On the moving deck of a crate lift, eleven 50 mm rollers at 84 mm pitch span between two rails; design the rear one, for a deck 900 mm long. Measure from the middle roller's axis and the rollers' end face. Ten axles end flush there with M8 threads. The middle roller is motorised: its M12 x 1 end, 14 mm long with flats 10 mm apart, passes through and must not turn. The rail rests on two supports 46 mm below the axes, 137 mm left and right, each with two M8 threads 44 mm apart and 16 mm in front of the end face. Two optical sensors look through it from behind, 378 mm left and right and 42 mm up, on M2.5 screws 17 mm either side. Crates up to 50 kg must not slide off sideways. The mast is 63 mm behind.

An angle does three jobs here: its upright leg holds the axles and guides the crates, and its foot lies on the supports. I laser-cut it from 3 mm S235, fold it, tap it and powder coat it.

The upright leg is 112 mm high and ends 41 mm above the roller tops, as a fence for the crates. The foot turns inward for 30 mm under the rollers, where its four 9 mm holes meet the supports. Its screws go in before the rollers.

Ten 9 mm holes take the axle screws. The middle hole is 12.4 mm with flats 10.3 mm apart, so the rail itself holds the motor's torque. Each sensor looks through a 20 x 10 mm slot midway between two rollers, with M2.5 threads beside it.

Strength is ample. A crate leaving the deck puts some 370 N on this rail at the end roller, 283 mm outside a support, which is about 13 MPa.

CAD program (CadQuery, mm):

```python
"""Rear deck rail."""

import cadquery as cq

CLEAR = {2.5: 2.9, 3: 3.4, 4: 4.5, 5: 5.5, 6: 6.6, 8: 9, 10: 11, 12: 13.5}  # clearance holes, ISO 273 medium
BEND_R = {1.5: 2, 2: 2, 2.5: 2.5, 3: 3, 4: 4, 6: 8}  # inside radius by sheet thickness
SIDES = (-1, 1)
RAIL_H = 112
RAIL_FLANGE = 30
RAIL_T = 3
PITCH = 84
AXLE_DROP = 66
DECK_L, DECK_ROLLERS = 900, 11
WINDOW_DROP = 24
STUB_FLATS = 10
STUD_HOLE = 12.4
ARM_X = 137
SADDLE_SCREW = 22
SADDLE_IN = 16
EYE_X = 378
EYE_SCREW = 17


def row(count, pitch=PITCH):
    return [(k - (count - 1) / 2) * pitch for k in range(count)]


eyes = (-EYE_X, EYE_X)
saddles = (-ARM_X, ARM_X)

# An angle, about the middle of its upper inner edge
rail = (
    cq.Workplane("YZ")
    .polyline([
        (-RAIL_FLANGE, -RAIL_H),
        (RAIL_T, -RAIL_H),
        (RAIL_T, 0),
        (0, 0),
        (0, RAIL_T - RAIL_H),
        (-RAIL_FLANGE, RAIL_T - RAIL_H),
    ])
    .close()
    .extrude(DECK_L / 2, both=True)
)
rail = rail.edges(cq.selectors.NearestToPointSelector((0, 0, RAIL_T - RAIL_H))).fillet(BEND_R[RAIL_T])
rail = rail.edges(cq.selectors.NearestToPointSelector((0, RAIL_T, -RAIL_H))).fillet(BEND_R[RAIL_T] + RAIL_T)

# Roller axles
web = cq.Workplane("XZ")
rail = (
    rail.copyWorkplane(web)
    .pushPoints([(x, -AXLE_DROP) for x in row(DECK_ROLLERS) if x])
    .hole(CLEAR[8])
)

# A rear rail locks the motor roller's axle by its flats
r = STUD_HOLE / 2
flat = (STUB_FLATS + 0.3) / 2
h = (r**2 - flat**2) ** 0.5
rail = (
    rail.copyWorkplane(cq.Workplane("XZ", origin=(0, 0, -AXLE_DROP)))
    .moveTo(-flat, h)
    .threePointArc((0, r), (flat, h))
    .lineTo(flat, -h)
    .threePointArc((0, -r), (-flat, -h))
    .close()
    .cutBlind(-RAIL_T)
)

# Slots for sensors, and their screws
rail = (
    rail.copyWorkplane(web)
    .pushPoints([(x, -WINDOW_DROP) for x in eyes])
    .slot2D(20, 10)
    .cutBlind(-RAIL_T)
)
rail = (
    rail.copyWorkplane(web)
    .pushPoints([(x + s * EYE_SCREW, -WINDOW_DROP) for x in eyes for s in SIDES])
    .hole(2.5)
)

# Saddle screws in the flange
result = (
    rail.copyWorkplane(cq.Workplane("XY", origin=(0, 0, RAIL_T - RAIL_H)))
    .pushPoints([(x + s * SADDLE_SCREW, -SADDLE_IN) for x in saddles for s in SIDES])
    .hole(CLEAR[8])
)
```
